- Joins a seam finder's bracket to the torch mount on a welding robot.
- Datum: the torch axis and the mount's front face.
- Mount: ahead of that face its body is 62 across. On a 76 circle there are three free M5 threads, 7 deep, at 90°, 180° and 270°.
- Four M5 torch screws on the same circle, at 45°, 135°, 225° and 315°, have heads 8.5 across. Torch and seam finder must come off together, so these heads stay uncovered.
- The torch with its bent neck is already on; the foot comes from the 180° side.
- Bracket: a channel of 3 mm aluminium 5052, 92 wide. The back of its web lies 68 from the axis on the 180° side, and its flanges reach to 14 from the axis.
- Load: about 0.8 kg with the bracket, centred 160 mm ahead of the face, in fast moves.
- Spatter and heat.
- 1,500 a year.

The bracket is 5052 sheet, so the foot is the same alloy and the two are welded. It is a flat piece, laser-cut from 6 mm plate.

A U-shaped opening 63 wide goes round the mount's body with 0.5 mm a side. Only 0.1 mm a side is too little for a laser-cut and welded piece: at an ordinary ±0.3 mm an opening of 62.2 can come out 61.9 wide, and won't pass the 62 mm body. This one is still 62.7 at its narrowest. The screws place the foot, so it needs no close fit here. The U is open opposite the bracket, so the foot slides on past the fitted torch. The arms reach 9 mm beyond the axis, far enough to hold the screws at 90° and 270°. The third screw, at 180°, sits inside the channel with 3.75 mm of metal to the opening.

Two torch screws would lie under the plate, at 135° and 225°. Slots 11 wide run out to them from the opening and leave their 8.5 mm heads free.

The outline stands 3 mm outside the channel, at its web and at both flanges, as a ledge for the weld. The static moment is small: 0.8 × 9.81 × 0.16 = 1.3 N m.

The model, in CadQuery:

```python
"""Sensor foot. Sits on the torch mount with screws of its own, so torch and seam finder come off as one."""

import math
import cadquery as cq

CLEARANCE = {3: 3.4, 4: 4.5, 5: 5.5, 6: 6.6, 8: 9, 10: 11, 12: 13.5, 16: 18}


def polar(radius, angle):
    return radius * math.cos(math.radians(angle)), radius * math.sin(math.radians(angle))


TORCH_PCD = 76
SENSOR_FOOT_SPOTS = [polar(TORCH_PCD / 2, a) for a in (90, 180, 270)]
SENSOR_BRACKET_T = 3
SENSOR_BRACKET_Y = 68
SENSOR_BRACKET_W = 92
SENSOR_FOOT_T, SENSOR_FOOT_END, SENSOR_SADDLE, SCREW_RELIEF = 6, 9, 63, 11

half = SENSOR_BRACKET_W / 2 + SENSOR_BRACKET_T
length = SENSOR_BRACKET_Y + SENSOR_BRACKET_T + SENSOR_FOOT_END

foot = (
    cq.Workplane("XY")
    .moveTo(SENSOR_FOOT_END - length / 2, 0)
    .rect(length, 2 * half)
    .extrude(SENSOR_FOOT_T)
    .edges("|Z")
    .fillet(6)
)

saddle = (
    cq.Workplane("XY")
    .pushPoints([(SENSOR_FOOT_END, 0)])
    .slot2D(2 * SENSOR_FOOT_END + SENSOR_SADDLE, SENSOR_SADDLE)
    .extrude(SENSOR_FOOT_T)
)
foot = foot.cut(saddle)

for angle in (135, 225):
    relief = (
        cq.Workplane("XY")
        .pushPoints([polar(TORCH_PCD / 4, angle)])
        .slot2D(TORCH_PCD / 2 + SCREW_RELIEF, SCREW_RELIEF, angle)
        .extrude(SENSOR_FOOT_T)
    )
    foot = foot.cut(relief)

holes = (
    cq.Workplane("XY")
    .pushPoints(SENSOR_FOOT_SPOTS)
    .circle(CLEARANCE[5] / 2)
    .extrude(SENSOR_FOOT_T)
)

result = foot.cut(holes)
```
